Oil has to pass between a 95 mm steel cylinder barrel and two gas vessels that hang beside it, on a robot's balancing cylinder. Take the barrel's axis and the plane of its two 8 mm ports as datum; the ports face +Y and -X. The vessels are parallel to the barrel, 115 mm from its axis in the same two directions, 76 mm thick and 7.5 kg each, with M20x1.5 studs 16 mm long that point up toward the port plane. A pressure gauge and a charging valve, each with an M12x1.5 stud 10 mm long, must be reachable from outside. The pressure peaks at 160 bar and the whole group swings with the arm. Build quantity is 500 per year.

Two vessels, two fittings and a barrel can share one block, with no pipes that could shake loose. I flame-cut it from S355 plate, which welds to the barrel, and mill the outline, the 95.2 mm bore and the underside, against which the vessels seal.

Each oil way is a single straight 8 mm hole, drilled from the outer end through the vessel's axis to the barrel. Its mouth is threaded M12x1.5, so the gauge and the valve close the two drillings and no extra plugs are needed.

The block is 36 mm thick. The vessel threads enter from below, 18 mm deep, and their core holes break into the ways 24 mm up. That leaves 8 mm of metal above each way.

Each vessel's thread has at least 16 mm of metal round it. Three 6.6 mm holes hold the plate while its whole outline is milled.

The part in FreeCAD (millimetres):

```python
"""Manifold. Z is 0 at its underside, 24 below the plane of the barrel's ports."""

import math
import FreeCAD as App
import Part
from FreeCAD import Vector

clear = {3: 3.4, 4: 4.5, 5: 5.5, 6: 6.6, 8: 9, 10: 11, 12: 13.5, 16: 17.5, 20: 22, 24: 26}
barrel_d = 95
manifold_t = 36
vessel_at = 115


def outline(points):
    """A closed face through (x, y, corner radius)."""
    corners = []
    for i, (x, y, r) in enumerate(points):
        corner = Vector(x, y, 0)
        before = Vector(*points[i - 1][:2], 0) - corner
        after = Vector(*points[(i + 1) % len(points)][:2], 0) - corner
        before.normalize()
        after.normalize()
        half = before.getAngle(after) / 2
        inward = before + after
        inward.normalize()
        run = r / math.tan(half)
        middle = corner + inward * (r / math.sin(half) - r)
        corners.append((corner + before * run, middle, corner + after * run))
    edges = []
    for i, (start, middle, end) in enumerate(corners):
        edges.append(Part.Arc(start, middle, end).toShape())
        edges.append(Part.LineSegment(end, corners[(i + 1) % len(corners)][0]).toShape())
    return Part.Face(Part.Wire(edges))


def tapped(at, into, m, depth, pitch):
    """Blind threads, drilled three pitches deeper."""
    core, end = (m - pitch) / 2, depth + 3 * pitch
    thread = Part.makeCylinder(m / 2, depth, at, into)
    drill = Part.makeCylinder(core, end - depth, at + into * depth, into)
    tip = Part.makeCone(core, 0, core * math.tan(math.radians(20)), at + into * end, into)
    return thread.fuse(drill).fuse(tip)


vessel_spots = [(0, vessel_at), (-vessel_at, 0)]
port_z, manifold_r = manifold_t - 12, vessel_at + 26
fixture_holes = [(-62, 62), (24, 72), (-72, -24)]

reach, side = manifold_r, 62
body = outline([(side, -side, 40), (side, 30, 20), (24, reach, 8), (-24, reach, 8), (-reach, 24, 8), (-reach, -24, 8), (-30, -side, 20)]).extrude(Vector(0, 0, manifold_t))
body = body.cut(Part.makeCylinder((barrel_d + 0.2) / 2, manifold_t))
for x, y in fixture_holes:
    body = body.cut(Part.makeCylinder(clear[6] / 2, manifold_t, Vector(x, y, 0)))
for at, into in ((Vector(0, reach, port_z), Vector(0, -1, 0)), (Vector(-reach, 0, port_z), Vector(1, 0, 0))):
    body = body.cut(Part.makeCylinder(8 / 2, reach - 40, at, into))
    body = body.cut(tapped(at, into, 12, 14, 1.5))
for x, y in vessel_spots:
    body = body.cut(tapped(Vector(x, y, 0), Vector(0, 0, 1), 20, 18, 1.5))

result = body.removeSplitter()
Part.show(result)
```
